Inside the column of a massage robot, one piece ties the two frame cheeks together at the front. It carries the tablet's support arm and a loudspeaker.

Measured up the piece from the middle of the support's screws:

- The cheeks are 3 mm steel, 110 mm apart, and can be slotted and welded.
- The support is held by four M5 screws, 24 mm apart in height and 58 mm across, on spacers of 12.7 mm diameter.
- The loudspeaker has two M4 screws at 145 mm, 62 mm apart.
- Leads of tablet and loudspeaker cross from front to back at 65 to 80 mm.
- Load: 18 N m tipping the support forward, from its own weight and a resting hand.
- It sits high in a cart that tips easily, so it should be light.
- 300 are needed a year.

The screws hold in the piece itself, so no nuts have to be held behind it, between the cheeks. That asks for thickness: 6.35 mm of S235 gives an M5 thread about eight turns. It is laser-cut, then tapped.

The plate is 215 mm long and fills the 110 mm between the cheeks. Two tenons a side, 24 mm long at 0 and 150 mm, reach through the cheeks' slots. They set its place for welding without a fixture.

A window of 100 x 80 mm saves 0.4 kg and passes both leads. It leaves a 15 mm strip on each side. If those strips took the whole 18 N m, the stress would be 18,000 / (2 × 15 × 6.35² / 6) = 89 MPa, well under the 235 MPa yield. The window's corners have a 12 mm radius.

The model, in build123d:

```python
"""Nose plate. Takes the tablet support's screws, and carries the speaker."""

from build123d import *

CHEEK = 3.04
NOSE_PLATE = 6.35
TENON = 24
NOSE_TENONS = (0, 150)
CHEEK_GAP = 110
SPEAKER_AT = 145
NOSE_WINDOW = (78, 100, 80)
EAR = 2
FOOT_SCREWS = (58, 24)
UP, DOWN = (Align.CENTER, Align.CENTER, Align.MIN), (Align.CENTER, Align.CENTER, Align.MAX)


def grid(wide, high, z=0):
    return [Pos(i * wide / 2, j * high / 2, z) for i in (-1, 1) for j in (-1, 1)]


def area(points):
    return sum(a[0] * b[1] - a[1] * b[0] for a, b in zip(points, points[1:] + points[:1])) / 2


def outline(points, plane=Plane.XY):
    """A polygon; a third number at a corner is its radius."""
    with BuildSketch(plane) as sketch:
        Polygon(*[p[:2] for p in (points if area(points) > 0 else points[::-1])], align=None)
        for x, y, radius in (p for p in points if len(p) == 3):
            fillet(sketch.vertices().sort_by_distance((x, y, 0))[0], radius)
    return sketch.sketch


def drill(spots, d, depth, above=0.0):
    """Holes that run down each spot's z."""
    with Locations(*[spot * Pos(0, 0, above) for spot in spots]):
        Cylinder(d / 2, depth + above, align=DOWN, mode=Mode.SUBTRACT)


CHEEK_OUT = CHEEK_GAP / 2 + CHEEK


def plate_window(x, length, width):
    with BuildSketch() as sketch, Locations((x, 0)):
        RectangleRounded(length, width, 12)
    return sketch.sketch


def speaker_screws(z=EAR):
    return [Pos(0, side * 31, z) for side in (-1, 1)]


with BuildPart() as plate:
    extrude(outline([(x, side * CHEEK_GAP / 2) for x, side in ((-35, -1), (180, -1), (180, 1), (-35, 1))]), NOSE_PLATE)
    with Locations(*[(x, 0, 0) for x in NOSE_TENONS]):
        Box(TENON, 2 * CHEEK_OUT, NOSE_PLATE, align=UP)
    extrude(plate_window(*NOSE_WINDOW), NOSE_PLATE, mode=Mode.SUBTRACT)
    drill(grid(*FOOT_SCREWS[::-1], NOSE_PLATE), 5, NOSE_PLATE)
    drill([Pos(SPEAKER_AT, 0, 0) * spot for spot in speaker_screws(NOSE_PLATE)], 4, NOSE_PLATE)

result = plate.part
```
